A single-acting lift cylinder in a pallet stacker needs its lower end closed, located and supplied with oil. Measure heights from the seat it stands on.

- Seat: flat steel with a 20 mm locating hole.
- Barrel: steel tube, 63.5 outside and 50.8 bore, welded on with its end at height 42.
- Piston: flat-ended, comes to rest at height 50. Oil must still get under it there.
- Oil port: M16 × 1.5 for a fitting with a 12 mm thread and a sealing washer. Its axis is at height 21 and its sealing face 28 in front of the cylinder's axis.
- Pressure: 140 bar at most, which is 28.4 kN down into the seat.
- 300 a year.

Nearly everything here is round about one axis, so it is turned from S355 bar, which welds well to the barrel. The body matches the barrel at 63.5. A 19.6 spigot, 15 long, drops into the seat's hole and only locates; the wide face around it carries the 28.4 kN.

At the top, a 50.5 lip enters the bore by 8 mm. It centres the tube for welding and is the piston's lower stop. The shoulder outside it is bevelled 3 mm to take the weld.

For the port, a flat is milled 28 from the axis. The thread is 14 deep, so the 12 mm fitting does not bottom. Its drill carries on across the axis, where an 8 mm hole leads up. A pocket 32 across and 2 deep in the top face lets oil spread under the resting piston.

The model, in CadQuery:

```python
"""Cylinder base. The pocket in its top lets the oil under the piston when that is right down."""

import cadquery as cq

FINE_PITCH = 1.5
BORE = 50.8
BARREL_D = 63.5
BASE_H, BASE_LIP, PORT_Z, PORT_FACE, PORT_THREAD = 42, 8, 21, 28, 16
PORT_FLAT = 30
PORT_DEPTH = (14, 19)
OIL_WAY = 8
OIL_POCKET = (32, 2)


def turned(*profile, plane="XZ", origin=(0, 0, 0)):
    """Revolves (diameter, height) points about the local y of a plane."""
    points = [(d / 2, h) for d, h in profile]
    return cq.Workplane(plane, origin=origin).polyline(points).close().revolve(360, (0, 0, 0), (0, 1, 0))


lip, top = BORE - 0.3, BASE_H + BASE_LIP
floor = top - OIL_POCKET[1]
body = turned((0, -15), (17.6, -15), (19.6, -14), (19.6, 0), (BARREL_D - 2, 0), (BARREL_D, 1), (BARREL_D, BASE_H - 3), (BARREL_D - 6, BASE_H),
              (lip, BASE_H), (lip, top - 1), (lip - 2, top), (OIL_POCKET[0], top), (OIL_POCKET[0], floor), (0, floor))

flat = cq.Workplane("XY", origin=(0, -BARREL_D, PORT_Z)).box(
    BARREL_D, BARREL_D - PORT_FACE, PORT_FLAT, centered=(True, False, True))

# ISO 9974 port, M16 x 1.5
drill, drill_depth = PORT_THREAD - FINE_PITCH, sum(PORT_DEPTH)  # the drill goes past the finished depth and leaves its point
port = turned((0, 0), (PORT_THREAD, 0), (PORT_THREAD, PORT_DEPTH[0]), (drill, PORT_DEPTH[0]), (drill, drill_depth),
              (0, drill_depth + 0.3 * drill), plane="XY", origin=(0, -PORT_FACE, PORT_Z))

oil_way = cq.Workplane("XY", origin=(0, 0, PORT_Z)).circle(OIL_WAY / 2).extrude(top - PORT_Z)

result = body.cut(flat).cut(port).cut(oil_way)
```
